Face of a toy robot. In the car it hides, face down, under a flap in the hood; the flap then lifts it upright.

- Datum: car form, x from centre, y from rear axle, z from floor, in mm.
- The flap's underside passes through (y -144.5, z 36.6) and falls forward at 16.5 degrees. It is 19.6 wide at most.
- Two pegs, about 2 mm across, hang from it at y -148 and -141, down to z 32.
- Room below the flap: 20 wide, y -161 to -132, down to z 22.4, but behind y -135 only down to z 23.8, where a slider lies.
- It should read as a stern helmeted face from across a room.
- Load: its own weight, and fingers that pull at it.
- 200,000 a year.

What counts here is relief and paint, so the head is moulded face up in ABS and then sprayed dark metallic. ABS also glues well.

The skull is about 17 mm wide and 23 mm from crown to chin, and its face reaches about z 24, inside the room given. Its back is cut to the flap's 16.5 degree slope, 0.02 mm off it, so the whole rim takes glue.

Mask, crest, mouth guard and chin stand 0.5 to 1.4 mm proud, which gives edges that catch the light. The eyes are openings in the mask that show the skull behind. All these reliefs have 1.5 degrees of draft along one direction, so the mould needs no slides.

The inside is hollow, to avoid sink marks on the face. The wall is about 1.3 mm in the plain skull, and about 2 to 3 mm under the reliefs, which the hollow does not follow. Two 4.2 mm bosses with 2.1 mm holes fit over the pegs and keep the face straight while the glue sets.

The holes run down to z 26.5, about level with the floor of the hollow, though the pegs end at z 32. Holes that ended at z 29 would leave a solid plug over 4 mm across and 4 to 5 mm deep behind the mask and behind the mouth guard, and the plugs would sink the face. Each boss is now a sleeve with a wall of 1.1 to 1.2 mm.

CAD program (CadQuery, mm):

```python
"""Head."""

import math
import cadquery as cq

FINE = 0.6  # draft on ribs, bosses and seats
PEG_HOLE = 2.1
FLAP_SLOPE = 16.5
FLAP_T = 2.2
FLAP_ROOT = (-132, 42.5)
HEAD_Y = -144.5
SKULL = [(0, 8.9, 11.7, 11.8), (5, 8.65, 11.45, 11.55), (9, 8.3, 11.1, 11.2), (13, 7.2, 10.2, 9.8), (16, 5, 8.2, 7.2), (17.4, 2.2, 5.2, 3.5)]
MASK = [(0, -1.8), (1.6, -1.2), (6.8, -1.4), (7.3, 2), (6.2, 5.8), (4.4, 7.4), (2.2, 5.2), (0, 3.2)]
EYE = [(1.1, 0.3), (4.2, -0.4), (5.7, 0.6), (5.7, 2.9)]
CREST = [(0, 4.8), (1.7, 6.5), (2.3, 10.1), (0, 10.5)]
MOUTH_GUARD = [(0, -2.9), (6.6, -2.5), (5.6, -6.2), (2.8, -8.6), (0, -7.4)]
MOUTH_PLATE = [(0.25, -3.3), (3.5, -3.1), (2.9, -7.6), (0.25, -7)]
CHIN = [(0, -8.5), (1.5, -9.2), (1.3, -10.4), (0, -10.5)]
HEAD_PEGS = (-3.5, 3.5)


def tan(angle):
    return math.tan(math.radians(angle))


def twin(half):
    """A symmetric outline from its half at +x."""
    return half + [(-x, y) for x, y in reversed(half) if x]


def inset(points, distance):
    """The polygon with every side moved inward by the distance, its corners kept sharp."""
    following = points[1:] + points[:1]
    area = sum(a[0] * b[1] - b[0] * a[1] for a, b in zip(points, following))
    distance = distance if area > 0 else -distance
    normals = []
    for a, b in zip(points, following):
        length = math.dist(a, b)
        normals.append(((a[1] - b[1]) / length, (b[0] - a[0]) / length))
    moved = []
    for (x, y), m, n in zip(points, normals[-1:] + normals[:-1], normals):
        k = distance / (1 + m[0] * n[0] + m[1] * n[1])
        moved.append((x + k * (m[0] + n[0]), y + k * (m[1] + n[1])))
    return moved


def prism(points, start, end, draft):
    """The outline at level start, carried to level end; its sides lean in by the draft."""
    first = [cq.Vector(x, y, start) for x, y in points]
    last = [cq.Vector(x, y, end) for x, y in inset(points, abs(end - start) * tan(draft))]
    sides = [[first[i - 1], first[i], last[i], last[i - 1]] for i in range(len(points))]
    faces = [cq.Face.makeFromWires(cq.Wire.makePolygon(loop, close=True)) for loop in [first, last, *sides]]
    return cq.Workplane(obj=cq.Solid.makeSolid(cq.Shell.makeShell(faces)))


def rod(at, d, start, end, draft):
    """A round boss or hole, d across at level start; it narrows toward level end by the draft."""
    length = abs(end - start)
    way = cq.Vector(0, 0, math.copysign(1, end - start))
    return cq.Workplane(obj=cq.Solid.makeCone(d / 2, d / 2 - length * tan(draft), length, cq.Vector(*at, start), way))


def post(at, d, tip, root):
    """A drafted boss, d across at its tip."""
    return rod(at, d, tip, root, -FINE)


def bore(at, d, mouth, floor, draft):
    """A hole with a lead-in at its mouth."""
    way = math.copysign(1, floor - mouth)
    return rod(at, d, mouth, floor, draft).union(rod(at, d + 0.6, mouth - 0.05 * way, mouth + 0.3 * way, 45))


def flap_z(y):
    """Height of the head flap's top."""
    return FLAP_ROOT[1] + (y - FLAP_ROOT[0]) * tan(FLAP_SLOPE)


def under_flap(depth):
    points = [(y, flap_z(y) - depth) for y in (-170, -125)] + [(-125, 10), (-170, 10)]
    return cq.Workplane("YZ").polyline(points).close().extrude(15, both=True)


def skull(wall=0.0):
    wires = []
    for depth, half, chin, crown in SKULL:
        rise = (depth / SKULL[-1][0]) ** 2
        half, chin, crown = half - wall * (1 - rise / 2), chin - wall, crown - wall
        side = [(0.55 * half, 0.85 * chin), (0.95 * half, 0.25 * chin), (0.9 * half, -0.45 * crown), (0.5 * half, -0.88 * crown)]
        level = FLAP_ROOT[1] - depth + wall * (rise + (depth == 0))
        points = [cq.Vector(x, HEAD_Y + y, level) for x, y in twin([(0, chin), *side, (0, -crown)])]
        edge = cq.Edge.makeSpline(
            points + points[:1],
            tangents=[cq.Vector(0.6 * half, 0, 0)] * 2,
            parameters=[float(i) for i in range(len(points) + 1)],
            scale=False,
        )
        wires.append(cq.Wire.assembleEdges([edge]))
    return cq.Workplane(obj=cq.Solid.makeLoft(wires))


def relief(points):
    return prism([(x, HEAD_Y - up) for x, up in points], FLAP_ROOT[1] - 9.5, FLAP_ROOT[1] - 19.5, 1.5)


eye = prism([(x, HEAD_Y - up) for x, up in EYE], FLAP_ROOT[1] - 9, FLAP_ROOT[1] - 20, -1.5)
mask = relief(twin(MASK)).intersect(skull(-1.1)).cut(eye).cut(eye.mirror("YZ"))
head = skull().union(mask)
for points, proud in ((CREST, 1.4), (MOUTH_GUARD, 0.5), (CHIN, 1.3)):
    head = head.union(relief(twin(points)).intersect(skull(-proud)))
mouth_plate = relief(MOUTH_PLATE).intersect(skull(-0.9))
head = head.union(mouth_plate).union(mouth_plate.mirror("YZ"))
head = head.cut(skull(1.3))
for dy in HEAD_PEGS:
    head = head.union(post((0, HEAD_Y + dy), 4.2, 35, 24).intersect(skull(0.6)))
# the holes go on past the pegs to the hollow's floor, so that no solid plug sinks the face
for dy in HEAD_PEGS:
    head = head.cut(bore((0, HEAD_Y + dy), PEG_HOLE, 35, 26.5, FINE))
head = head.intersect(under_flap(FLAP_T + 0.02))

result = head
```
